Carries the motor of a tank-lid coolant pump, roofs its chamber and leads liquid to the outlet. Heights are from the lid's upper face, angles from the outlet side.
- Lid: 100 mm hole, four M6 bolts on a 115 mm circle at 45° and every 90°.
- Motor: joint at +84; below it an end shield with a 106 mm rim, 3 mm deep and notched round the four screws, a 43 mm hub down to +73 and a 22 mm nose down to +66; M4 threads on a 104 mm circle at 40, 140, 220 and 320°.
- Pump bottom, with the volute: joint at -144.5; 90 mm spigot up to -140, 2 mm O-ring, 3 mm plate on top, with a 29.1 mm bore and a 34 mm collar up to -134; three 3.5 mm screws on an 82.8 mm circle at 25, 140 and 250°.
- Impeller: 65 mm across, up to -141.9; hub 21 mm across, up to -136.
- Shaft: 14 mm, with splash rings 38.4 mm across at -126 to -106 and 30 mm at -11 to -3. Leakage must drain freely.
- Delivery rises 33.5 mm from the axis; outlet G3/4, with a stainless band, 34 x 37 x 7 mm, moulded in round it so that a fitting can't split it.
- 0.8 bar, 1.3 N m, coolant to 50 °C.
- 6,000 a year.

One piece has to hold pressure, stand in coolant and keep the motor true to the chamber. PP-GF30 doesn't corrode, and an injection mould makes the hollow shape without joints.

The mould opens front and back, so ribs are drafted 0.6° that way; slides form bowl, chamber and port. One leg is the riser, 25 mm outside, its bore tapering from 19.6 to 16.6 mm to release the core. The other is a T, a 62 x 3.5 mm plate with a 3 mm web. Its face lies 20.5 mm from the axis, 1.3 mm clear of the larger splash ring. The sides between stay open for the leakage.

Lid seat, 99.5 mm spigot and 15 mm shaft throat are turned after moulding, because they must run true to the motor joint. Gussets lead from the bowl toward the flange bolts. The bolt holes are 8.4 mm, to take steel sleeves that carry the preload. Pressure loads the bottom screws with up to about 200 N each.

CAD program (build123d, mm):

```python
"""Pump support. Heights here start at the pump's feet: the lid's upper face is at z = 170. The outlet points to +X."""

import math
from build123d import *

M4_CLEAR = 4.5
DRAFT = 0.6
WALL, BLEND = 3.5, 1
JOINT_Z = 254
RING_R = 60
TIE_R, TIE_ANGLES, TIE_SEAT_Z, TIE_POCKET = 52, (40, 140, 220, 320), 249, 4.8
MOULDED_FIT = 0.1
TIE_SLEEVE_FIT = 0.07
SHIELD_R = 53
SHIELD_T = 3
SHIELD_PLAY, CENTRING_RIBS, BOWL_RIB_R, BOWL_RIB_Z, BOWL_RIB_ACROSS = 0.4, 8, 18, 240, 56
SHAFT_D = 14
SEAM_Z, SKIRT_Z, ROOF_Z, CHAMBER_R, DOME_R, DOME_EDGE = 25.5, 31, 41, 49, 47.8, 7
THROAT_R, THROAT_Z, THROAT_GAP, THROAT_CORE, SHROUD_R = 10.5, 48.5, 0.5, 13, (12, 14.5)
LEG_X, LEG_W, WEB_X, WEB_T = (-24, -20.5), 62, -42, 3
RISER_X, RISER_R = 33.5, 12.5
RISER_BORE = (19.6, 16.6)
FLANGE_Z, FLANGE_T, FLANGE_R, FLANGE_FLAT, BOLT_CIRCLE = 170, 4, 65, 55, 115
LID_SPIGOT_R, LID_SPIGOT_H, LID_SPIGOT_X = 49.75, 13, (-RISER_X, sum(LEG_X) / 2, RISER_X)
GUSSET_T, GUSSET_REACH, GUSSET_KNEE = 4.4, (33.5, 35), 200
BOLT_SLEEVE, TIE_SLEEVE = (7, 8.5, 3.5), (M4_CLEAR, 6.5, JOINT_Z - TIE_SEAT_Z)  # bore, outside, length: they take the screws' preload
NECK_R, NECK_Z, RIB_REACH, POST_X, POST_W = 16, 211, 48, -43, 28
VENT_X, VENT_Z = (-9, -4.5), (175.5, 192)
BOWL_R, BOWL_FOOT, BOWL_EDGE, RIM_R, RIM_H = 56.5, (54, 220), 15, 58, 4
OUTLET_Z, OUTLET_X, ELBOW_X, ELBOW_R, PORT_X, PORT_R = 191, 70, 35, 14.5, 55.5, 18.5
PIPE_D = 26.44
PIPE_DEPTH = 16.5
PIPE_CORE = 24.5
PIPE_DRILLED = 19.5
STAY_X, STAY_W = (51.5, 54.5), 20
BAND_X, BAND_W, BAND_R = 59.5, 7, 17
ROOM_R = 43
LIP_R = 45
LIP_Z = 30
GLAND_R = 46.65
GLAND_Z = (26.8, 29.3)
GLAND_LEAD = (0.55, 1.6)
BOSS_CIRCLE, BOSS_R, BOSS_ANGLES = 41.4, 3.5, (25, 140, 250)  # uneven, so that the volute fits only under the riser
BOSS_PILOT = 2.8
BOSS_PILOT_Z = 38.3
PARTITION_T = 3
VANE_T = 2.2
ABOVE = (Align.CENTER, Align.CENTER, Align.MIN)
BELOW = (Align.CENTER, Align.CENTER, Align.MAX)
OUTLET = Plane((0, 0, OUTLET_Z), x_dir=(0, 0, 1), z_dir=(0, 1, 0))
PARTITION_TOP = LIP_Z + PARTITION_T


def polar(radius, angle):
    return radius * math.cos(math.radians(angle)), radius * math.sin(math.radians(angle))


def lean(height, angle):
    return height * math.tan(math.radians(angle))


TIES = [polar(TIE_R, a) for a in TIE_ANGLES]
BOLTS = [polar(BOLT_CIRCLE / 2, 45 + 90 * k) for k in range(4)]
BOSSES = [polar(BOSS_CIRCLE, a) for a in BOSS_ANGLES]


def revolved(*points, mode=Mode.ADD, plane=Plane.XZ):
    """Feature: a section of (radius, height) or (radius, height, corner radius), turned about the plane's upright axis."""
    with BuildSketch(plane) as section:
        Polygon(*(p[:2] for p in points), align=None)
        for r, z, corner in (p for p in points if len(p) == 3):
            fillet(section.vertices().sort_by_distance((r, z))[0], corner)
    revolve(section.sketch, Axis(plane.origin, plane.y_dir), mode=mode)


def blend(part, radius=BLEND):
    """Feature: a fillet where the last feature meets the piece."""
    fillet(part.edges(Select.NEW), radius)


def rib(x, z, reach, taper=DRAFT, mode=Mode.ADD):
    """Feature: a drafted rib with rounded edges over the spans x and z, standing out to both sides of the parting plane y = 0."""
    with BuildPart() as plate:
        with BuildSketch(Plane.XZ):
            with Locations((sum(x) / 2, sum(z) / 2)):
                Rectangle(x[1] - x[0], z[1] - z[0])
        extrude(amount=reach, both=True, taper=taper)
        uprights = plate.edges().filter_by(Axis.Z).group_by(Axis.Y)
        fillet(uprights[0] + uprights[-1], BLEND)
    add(plate.part, mode=mode)


def tie_corners(grow):
    """The recesses for the four motor screws, open to the side; grown, they are the lugs behind those recesses."""
    x, y = (v - TIE_POCKET - grow for v in TIES[0])
    with BuildSketch() as outline:
        Polygon((x, y), (RING_R, y), (RING_R, RING_R), (x + 0.5, RING_R), align=None)
        fillet(outline.vertices().sort_by_distance((x, y))[0], TIE_POCKET + grow)
        mirror(about=Plane.XZ)
        mirror(about=Plane.YZ)
    return outline.sketch


def tie_pocket(grow, top):
    with BuildPart() as pocket:
        with BuildSketch(Plane.XY.offset(top)):
            add(tie_corners(grow))
        extrude(amount=NECK_Z - top, taper=-DRAFT if grow else 0)
    return pocket.part


def gusset(x, top, width, reach):
    """Feature: a post of that width under the bowl, from x on, that spreads toward two of the flange's bolts."""
    foot = FLANGE_Z + 2
    with BuildPart() as plate:
        rib((x, x + GUSSET_T), (foot, top), reach + 2)
        with BuildSketch(Plane.YZ):
            Polygon((0, foot), (reach, foot), (reach, GUSSET_KNEE), (width / 2, top), (0, top), align=None)
            mirror(about=Plane.YZ)
        extrude(amount=FLANGE_R, both=True, mode=Mode.INTERSECT)
    add(plate.part)


def support_outside():
    flange_top, rim_z, bowl_z = FLANGE_Z + FLANGE_T, JOINT_Z - RIM_H, BOWL_FOOT[1] + 6
    edge, under, rise = FLANGE_R + 1, FLANGE_Z - 0.1, lean(FLANGE_R, DRAFT)
    with BuildPart() as flange:
        with BuildSketch(Plane.XY.offset(FLANGE_Z - 1)):
            Circle(FLANGE_R)
        extrude(amount=2 * FLANGE_T)
        with BuildSketch(Plane.YZ.offset(FLANGE_FLAT)):
            Polygon((-edge, under), (0, under - rise), (edge, under), (edge, flange_top - rise), (0, flange_top), (-edge, flange_top - rise), align=None)
        extrude(amount=-2 * FLANGE_R, mode=Mode.INTERSECT)
    with BuildPart() as spigot:
        for x in LID_SPIGOT_X:
            rib((x - WALL / 2, x + WALL / 2), (FLANGE_Z - LID_SPIGOT_H, FLANGE_Z + 2), LID_SPIGOT_R)
        Cylinder(LID_SPIGOT_R + 0.5, JOINT_Z, align=ABOVE, mode=Mode.INTERSECT)
    with BuildPart() as body:
        # Chamber roof with the throat round the shaft
        revolved((0, SEAM_Z), (CHAMBER_R, SEAM_Z), (CHAMBER_R, SKIRT_Z), (DOME_R, SKIRT_Z + 0.5), (DOME_R - 0.5, ROOF_Z - 1, DOME_EDGE),
                 (THROAT_R, ROOF_Z + 0.5, 1.5), (THROAT_R, THROAT_Z), (0, THROAT_Z + 0.3))
        # Neck and motor bowl
        revolved((0, FLANGE_Z), (NECK_R, FLANGE_Z), (NECK_R + 0.3, NECK_Z, 3), (*BOWL_FOOT, BOWL_EDGE), (BOWL_R, rim_z - 0.5),
                 (RIM_R, rim_z), (RIM_R, JOINT_Z), (0, JOINT_Z))
        add(flange.part)
        blend(body)
        # T-leg and riser
        rib(LEG_X, (ROOF_Z - 3, FLANGE_Z + 2), LEG_W / 2)
        rib((WEB_X, LEG_X[0] + 1), (ROOF_Z - 3, FLANGE_Z + 2), WEB_T / 2)
        with Locations((RISER_X, 0, SKIRT_Z)):
            Cylinder(RISER_R, OUTLET_Z - SKIRT_Z, align=ABOVE)
        blend(body)
        add(spigot.part)
        # Elbow and port
        revolved((0, ELBOW_X - ELBOW_R), (ELBOW_R, ELBOW_X - ELBOW_R, ELBOW_R - 1), (ELBOW_R, STAY_X[0] - 3), (ELBOW_R + 1.5, STAY_X[0] + 1), (ELBOW_R + 1.5, PORT_X),
                 (PORT_R, PORT_X + 0.5), (PORT_R, BAND_X), (BAND_R, BAND_X), (BAND_R, BAND_X + BAND_W), (PORT_R - 0.5, BAND_X + BAND_W),
                 (PORT_R - 0.5, OUTLET_X, 1.2), (0, OUTLET_X), plane=OUTLET)
        # Ribs between flange and bowl
        rib((WEB_X + 1, -WEB_X), (FLANGE_Z + 2, bowl_z), WEB_T / 2)
        gusset(POST_X, bowl_z, POST_W, GUSSET_REACH[0])
        gusset(STAY_X[1] - GUSSET_T, BOWL_RIB_Z, STAY_W, GUSSET_REACH[1])
        rib((-WALL / 2, WALL / 2), (FLANGE_Z + 2, bowl_z), RIB_REACH)
        rib(STAY_X, (FLANGE_Z + 2, rim_z), STAY_W / 2)
        rib((RISER_X, STAY_X[0] + 1), (FLANGE_Z + 2, OUTLET_Z), WEB_T / 2)
        rib(VENT_X, VENT_Z, NECK_R + 2, taper=-1, mode=Mode.SUBTRACT)
        add(tie_pocket(0, TIE_SEAT_Z), mode=Mode.SUBTRACT)
    return body.part


def bowl_room():
    """Inside of bowl and neck, with four lugs for the motor's screws; small ribs give way to the end shield's rim, and centre it."""
    floor, recess_z = FLANGE_Z + FLANGE_T / 2, JOINT_Z - SHIELD_T - SHIELD_PLAY
    with BuildPart() as centring_rib:
        revolved((0, recess_z - 1), (1.5, recess_z - 1), (1.5, JOINT_Z - 1), (0.9, JOINT_Z), (0, JOINT_Z))
    with BuildPart() as room:
        revolved((0, FLANGE_Z - 1), (SHAFT_D / 2 + 1, FLANGE_Z - 1), (SHAFT_D / 2 + 1.2, floor), (NECK_R - WALL, floor, 1),
                 (NECK_R - WALL + 0.6, NECK_Z + 2.8, 3 + WALL), (BOWL_FOOT[0] - 3.3, BOWL_FOOT[1] + 2.8, BOWL_EDGE - WALL),
                 (SHIELD_R + SHIELD_PLAY - 0.1, recess_z), (SHIELD_R + SHIELD_PLAY, JOINT_Z), (0, JOINT_Z))
        add([tie_pocket(3, recess_z), tie_pocket(0.5, JOINT_Z)], mode=Mode.SUBTRACT)
        with BuildSketch(Plane.XY.offset(BOWL_RIB_Z)):
            with PolarLocations((BOWL_RIB_R + BOWL_R) / 2, 4):
                SlotOverall(BOWL_R - BOWL_RIB_R, VANE_T)
            with Locations((POST_X + GUSSET_T / 2, 0)):
                SlotOverall(BOWL_RIB_ACROSS, VANE_T, rotation=90)
        extrude(amount=NECK_Z - BOWL_RIB_Z, taper=-DRAFT, mode=Mode.SUBTRACT)
        with PolarLocations(SHIELD_R + 1.5 - MOULDED_FIT / 2, CENTRING_RIBS, 180 / CENTRING_RIBS):
            add(centring_rib.part, mode=Mode.SUBTRACT)
        with Locations(*((x, y, JOINT_Z) for x, y in TIES)):
            Cylinder((TIE_SLEEVE[1] - TIE_SLEEVE_FIT) / 2, TIE_SLEEVE[2], align=BELOW)
    return room.part


def screw_lugs(grow=0):
    with BuildSketch() as lugs:
        for angle in BOSS_ANGLES:
            SlotCenterPoint(polar(LIP_R, angle), polar(BOSS_CIRCLE, angle), 2 * (BOSS_R + grow))
    return lugs.sketch


def chamber_room():
    """Inside of the chamber's roof and the riser; a shroud round the impeller's hub keeps the delivery off the shaft's throat."""
    throat, ceiling, (inner, outer) = THROAT_CORE / 2, ROOF_Z - WALL, SHROUD_R
    with BuildPart() as room:
        revolved((0, SEAM_Z), (GLAND_R + GLAND_LEAD[0], SEAM_Z), (GLAND_R, SEAM_Z + GLAND_LEAD[1]), (GLAND_R, GLAND_Z[1]), (LIP_R + 0.2, GLAND_Z[1]),
                 (LIP_R + 0.1, PARTITION_TOP), (ROOM_R + 0.7, PARTITION_TOP), (ROOM_R + 0.6, ceiling - 0.5, 3), (outer + 0.1, ceiling + 0.5, 1), (outer, LIP_Z),
                 (inner + 0.1, LIP_Z), (inner, ceiling + 1.3, 1), (throat + 0.15, ceiling + 1.3), (throat, THROAT_Z + 0.3), (0, THROAT_Z + 0.3))
        with BuildSketch(Plane.XY.offset(LIP_Z)):
            add(screw_lugs())
        extrude(amount=ROOF_Z - LIP_Z, taper=-DRAFT, mode=Mode.SUBTRACT)
        with Locations(*((x, y, LIP_Z) for x, y in BOSSES)):
            Cone(BOSS_PILOT / 2 + 0.1, BOSS_PILOT / 2, BOSS_PILOT_Z - LIP_Z, align=ABOVE)
        with Locations((RISER_X, 0, SEAM_Z)):
            Cone(RISER_BORE[0] / 2, RISER_BORE[1] / 2, OUTLET_Z - SEAM_Z, align=ABOVE)
    return room.part


def outlet_room():
    bore = ELBOW_R - 4
    with BuildPart() as room:
        revolved((0, ELBOW_X - bore), (bore, ELBOW_X - bore, bore - 1), (bore + 0.6, STAY_X[0] - 3), (PIPE_CORE / 2 - 0.3, STAY_X[0]),
                 (PIPE_CORE / 2 - 0.1, OUTLET_X), (0, OUTLET_X), plane=OUTLET)
    return room.part


def support_moulding():
    with BuildPart() as support:
        add(support_outside())
        add([bowl_room(), chamber_room(), outlet_room()], mode=Mode.SUBTRACT)
    return support.part


floor, low = OUTLET_X - PIPE_DRILLED, FLANGE_Z - LID_SPIGOT_H
with BuildPart() as support:
    add(support_moulding())
    # Seat, spigot and throat are turned true to the motor's joint, and the G3/4 port is tapped
    revolved((LID_SPIGOT_R, FLANGE_Z), (FLANGE_R + 1, FLANGE_Z), (FLANGE_R + 1, low), (LID_SPIGOT_R, low), mode=Mode.SUBTRACT)
    Cylinder(SHAFT_D / 2 + THROAT_GAP, THROAT_Z + 1, align=ABOVE, mode=Mode.SUBTRACT)
    revolved((0, floor - lean(PIPE_CORE / 2, 31)), (PIPE_CORE / 2, floor), (PIPE_CORE / 2, OUTLET_X - PIPE_DEPTH), (PIPE_D / 2, OUTLET_X - PIPE_DEPTH),
             (PIPE_D / 2, OUTLET_X), (0, OUTLET_X), plane=OUTLET, mode=Mode.SUBTRACT)
    with Locations(*((x, y, FLANGE_Z) for x, y in BOLTS)):
        Cylinder((BOLT_SLEEVE[1] - MOULDED_FIT) / 2, 3 * FLANGE_T, mode=Mode.SUBTRACT)

result = support.part
```
